Requirements for the top cover of a spraying machine's hood:

- It keeps dust off the gantry and mist inside. Nothing is stored on it.
- It lies on a welded frame of 25.4 mm square steel tube, 1400 x 840 mm outside. The tubes' edges are rounded to 3 mm.
- One more tube crosses the frame from side to side at half depth, level with the others.
- It is fixed for good, before the whole cabinet is coated, and must not reach past the frame's outer faces.
- The frame stands on slim posts, so mass up here is unwelcome.
- No cable, pipe or lamp passes through it.
- 100 are needed a year.

With no load but its own weight, the cover can be thin. The cross tube halves the span to 382 mm clear. A 0.91 mm steel sheet sags between 0.3 and 1.4 mm there, depending on how firmly its edges are held. It weighs 8.3 kg.

DC01 suits welding to the tubes and takes the same coating. The sheet stays flat: folded edges would add bends and corner seams, while the frame already stiffens it.

It measures 1396 x 836 mm, 2 mm inside the frame all round. The step above the rounded tube edge gives the weld a place to lie, and no edge of the sheet sticks out. The corners are rounded to 3 mm. The laser cuts the outline in one pass, and nothing else is done to the piece before welding.

The part in build123d (millimetres):

```python
"""Roof. x = 0 is the frame's middle; y runs rearward from the cabinet's front, 260 ahead of the frame; z = 0 lies on the tubes."""

from functools import cache
from build123d import *

THIN = 0.91
WIDTH = 1400
DEPTH = 1100
HALF = WIDTH / 2
HOOD_Y = 260
PLAN = Plane.XY


def outline(points):
    """A polygon; a third number rounds that corner."""
    if sum(a[0] * b[1] - b[0] * a[1] for a, b in zip(points, points[1:] + points[:1])) < 0:
        points = points[::-1]
    with BuildSketch() as sketch:
        Polygon(*[p[:2] for p in points], align=None)
        for p in points:
            if len(p) > 2:
                fillet(sketch.vertices().sort_by_distance((p[0], p[1], 0))[0], p[2])
    return sketch.sketch


def rectangle(x0, x1, y0, y1, r=0):
    return outline([(x, y, r) if r else (x, y) for x, y in ((x0, y0), (x1, y0), (x1, y1), (x0, y1))])


def prism(sketch, plane, start, end, mode=Mode.ADD, taper=0):
    extrude(plane.offset(start) * sketch, amount=end - start, dir=plane.z_dir, taper=taper, mode=mode)


@cache
def make_roof():
    with BuildPart() as roof:
        prism(rectangle(2 - HALF, HALF - 2, HOOD_Y + 2, DEPTH - 2, 3), PLAN, 0, THIN)
    return roof.part


result = make_roof()
```
